Rubber-tracked chassis; each road axle turns in a boss and carries a disc at each end. This part is one such disc.

- Datum: the track's middle plane; all places are distances outward from it.
- The bearing's inner ring ends at 41, and the disc clamps it. The boss, 65 across, ends at 50.
- A seal sleeve of 35 bore sits on the disc from 42 to 50.
- Axle seat 24 mm. An M20 nut with a 37 mm washer clamps the disc at 72.
- The wheel rolls on the track's inside, at 160 mm diameter; the flat path ends at 92.
- The track's guide horns run past the inner side, out to 47, and rub there when the track runs askew.
- Load: 0.5 kN as a rule, 8.1 kN on a kerb's edge.
- Grit, water, stones. 4,800 a year.

At 4,800 a year with a ribbed shape, this is a sand casting, turned from both sides. Ductile iron takes the kerb blows that grey iron might crack under.

The rim runs from 52 to 90. It clears the boss by 2 mm and the horns by 5, and stays on the flat path. The 7 mm web lies flush with the rim's inner edge, so a wandering horn meets a smooth face with nothing to catch on.

That puts the web 15.5 mm inboard of the rim's middle, and the load would tip the rim. Six ribs, 7 mm thick, rise on the outer side from the hub to the rim and hold it. They taper for draft, and their roots are rounded by 3 mm. A low ring runs round the web.

The hub is 68 across and ends at 72 under the washer. A 35 mm nose reaches in to 41; it carries the seal's sleeve and clamps the bearing, so no separate spacer is needed.

The part in CadQuery (millimetres):

```python
"""Road wheel."""

import math
import cadquery as cq

LEAD = 1  # lead-in chamfer
EDGE = 0.5  # broken edge
RIM_BEVEL = 1.5
WHEEL_D, WHEEL_IN, WHEEL_OUT = 160, 52, 90
RIM_T, WEB_T, WHEEL_HUB_D, RIBS, RIB_T = 6, 7, 68, 6, 7
WEB_RING_D, WEB_RING_W, WEB_RING_H = 108, 10, 3
NOSE_Z = 41
ROAD = dict(seal=35, seat=24, face=72)
DRAFT = math.tan(math.radians(1.5))


def disc_nose(kit):
    """From the bore over the nose, which carries the seal's sleeve and clamps the bearing, to the disc's back."""
    bore, nose = kit["seat"] / 2, kit["seal"] / 2
    return [
        (bore, NOSE_Z + EDGE), (bore + EDGE, NOSE_Z),
        (nose - LEAD, NOSE_Z), (nose, NOSE_Z + LEAD),
        (nose, WHEEL_IN),
    ]


def wheel_rib():
    sections = []
    for r, top in ((WHEEL_HUB_D / 2 - 4, ROAD["face"] - 3), (WHEEL_D / 2 - RIM_T + 2, WHEEL_OUT - 2)):
        root = WHEEL_IN + WEB_T - 1
        tip = RIB_T / 2 - (top - root) * DRAFT * 1.5
        corners = [(r, -RIB_T / 2, root), (r, RIB_T / 2, root), (r, tip, top), (r, -tip, top)]
        sections.append(cq.Wire.makePolygon(corners, close=True))
    return cq.Workplane(obj=cq.Solid.makeLoft(sections, True))


rim, hub, web, ring = WHEEL_D / 2, WHEEL_HUB_D / 2, WHEEL_IN + WEB_T, WEB_RING_D / 2
section = [
    *disc_nose(ROAD),
    (rim - RIM_BEVEL, WHEEL_IN), (rim, WHEEL_IN + RIM_BEVEL),
    (rim, WHEEL_OUT - RIM_BEVEL), (rim - RIM_BEVEL, WHEEL_OUT),
    (rim - RIM_T, WHEEL_OUT), (rim - RIM_T - 1.5, web), (hub + 1, web), (hub, ROAD["face"]),
    (ROAD["seat"] / 2 + EDGE, ROAD["face"]), (ROAD["seat"] / 2, ROAD["face"] - EDGE),
]
wheel = (
    cq.Workplane("XZ")
    .polyline(section)
    .close()
    .revolve(360, (0, 0, 0), (0, 1, 0))
    .edges("%CIRCLE")
    .filter(lambda edge: abs(edge.Center().z - web) < 0.01)
    .fillet(4)
)

rib = wheel_rib()
for i in range(RIBS):
    wheel = wheel.union(rib.rotate((0, 0, 0), (0, 0, 1), i * 360 / RIBS))

# round the ribs' flanks into the hub, web and rim; their sloping top edges stay sharp
wheel = (
    wheel.faces("%BSPLINE")
    .filter(lambda face: abs(face.normalAt().z) < 0.3)
    .edges()
    .filter(lambda edge: edge.Center().z < 77)
    .fillet(3)
)

web_ring = (
    cq.Workplane("XZ")
    .polyline([(ring - WEB_RING_W / 2, web), (ring + WEB_RING_W / 2, web), (ring, web + WEB_RING_H + 1)])
    .close()
    .revolve(360, (0, 0, 0), (0, 1, 0))
    .edges(">Z")
    .fillet(3)
)

result = wheel.union(web_ring)
```
